Between the two side panels of an incubator's hood lies a roof, which keeps dust and spills off the insulation and wiring below and carries only its own weight. Taking x from the cabinet's middle, y back from its front and z up from the bench, the side panels of 1.5 mm sheet end flush at z 900 in edges turned down 15 mm at x ±264; the front frame's lip stands at y 80, with a sponge strip 1.5 mm thick, reaching down to z 885.5, to be squeezed to 1 mm. At the back, a flat cover lies against the plane y 608.5 with its top edge at z 897, and the yearly need is 800.

This roof is a shallow tray turned upside down, 528 x 527.5 mm, with all four edges folded down. It is laser-cut from DC01 steel, bent, welded between the side panels and powder-coated. Its 1.5 mm matches their sheet, so both edges of the weld melt alike.

The side flanges are 15 mm deep and lie against the panels' turned-down edges over their full depth. The front flange stands at y 81, which leaves the 1 mm that the sponge strip needs. At 20 mm deep it backs the strip right down to its lower edge. The rear flange is also 20 mm deep, so the back cover laps it by 17 mm.

At the corners the flanges close to a 0.3 mm seam. The top has no vents, but each of its corners is cut out 3 mm square for the bends, and inside the flanges a way about 1.5 mm square would stay open there. A spill could run through it onto the wiring, so all four corners are welded shut, 3 mm deep, and ground flush with the bends before the roof is coated. The side panels' tops stop short of the roof's front and rear, by 3 mm at their turned-down edges and by 1.8 mm beyond them, out to the panels' own flanges. A spill could get in there too, so the panels' designer is asked to close these gaps.

The part in build123d (millimetres):

```python
"""Top cover. x runs from the cabinet's middle and y from its front; z 0 is the roof's top face, 900 above the bench."""

from itertools import pairwise
from build123d import *

WIDTH = 648
DEPTH = 610
T = 1.5
SEAM = 0.3
BACK = DEPTH - T
FRAME_D = 80
LEDGE = 60
FLANGE = 20
HOOD_Y = FRAME_D + 1
Y = Vector(0, 1, 0)
Z = Vector(0, 0, 1)


def on(origin, normal=Z, up=None):
    """The place whose z is normal and whose y is up."""
    return Location(Plane(origin, (up or (Z if abs(normal.Z) < 1 else Y)).cross(normal), normal))


def block(xs, ys, zs, mode=Mode.ADD):
    with Locations(tuple(sum(span) / 2 for span in (xs, ys, zs))):
        Box(*(abs(b - a) for a, b in (xs, ys, zs)), mode=mode)


def fold(plane, line, t, span, r=None):
    """Sheet bent square along a line, with its thickness to the left, over a span of the plane's normal."""
    r, points = r or t, [Vector(point) for point in line]
    left = [Z.cross(b - a).normalized() for a, b in pairwise(points)]
    other = [point + t * way for point, way in zip(points, [left[0], *(a + b for a, b in pairwise(left)), left[-1]])]
    with BuildSketch(plane.offset(span[0])) as section:
        Polygon(*points, *other[::-1], align=None)
        for (a, b), *corners in zip(pairwise(left), points[1:], other[1:]):
            for corner, radius in zip(corners, (r + t, r) if a.cross(b).Z > 0 else (r, r + t)):
                fillet(section.vertices().sort_by_distance(corner)[0], radius)
    extrude(section.sketch, span[1] - span[0], dir=plane.z_dir)


def tray(place, size, t, walls, lips=(0, 0, 0, 0), closed=True):
    """A folded tray by its outside sizes. Walls and their lips stand at -x, +x, -y, +y; a negative lip turns outward."""
    def side(x, wall, lip):
        top = wall - t * (lip < 0)
        return [(x, 0), (x, top), (x - lip * x / abs(x), top)][:1 + bool(wall) + bool(lip)]

    a, b = size[0] / 2, size[1] / 2
    inset = [2 * t * bool(wall) for wall in walls]
    tops = [wall - 2 * t * bool(lip) for wall, lip in zip(walls, lips)]
    with BuildPart() as p:
        fold(Plane.XZ, side(-a, walls[0], lips[0])[::-1] + side(a, walls[1], lips[1]), t, (inset[3] - b, b - inset[2]))
        fold(Plane.YZ, side(-b, walls[2], lips[2])[::-1] + side(b, walls[3], lips[3]), t, (inset[0] - a, a - inset[1]))
        for i, j, sx, sy in ((0, 2, -1, -1), (1, 2, 1, -1), (0, 3, -1, 1), (1, 3, 1, 1)):
            if closed and walls[i] and walls[j]:
                block((sx * (a - t), sx * a), (sy * (b - 2 * t), sy * b), (2 * t, tops[i]))
                block((sx * (a - 2 * t), sx * (a - t - SEAM)), (sy * (b - t), sy * b), (2 * t, tops[j]))
    add(p.part.moved(place))


depth = BACK - HOOD_Y
with BuildPart() as weld:  # fills a corner's cut-out, ground flush with both bends
    Cylinder(2 * T, 12 * T, rotation=(90, 0, 0))
    with BuildSketch():
        Polygon((0, 0), (-4 * T, 0), (-4 * T, -4 * T), align=None)
    extrude(amount=4 * T, mode=Mode.INTERSECT)
    mirror(about=Plane((0, 0, 0), Z, Vector(1, -1, 0)))

with BuildPart() as p:
    tray(on((0, BACK - depth / 2, 0), -Z, -Y), (WIDTH - 2 * LEDGE, depth), T, (15, 15, FLANGE, FLANGE))
    for k, (sx, sy) in enumerate(((-1, -1), (1, -1), (1, 1), (-1, 1))):
        spot = Pos(sx * (WIDTH / 2 - LEDGE - 2 * T), BACK - depth / 2 + sy * (depth / 2 - 2 * T), -2 * T)
        add(weld.part.moved(spot * Rot(Z=90 * k)))

result = p.part
```
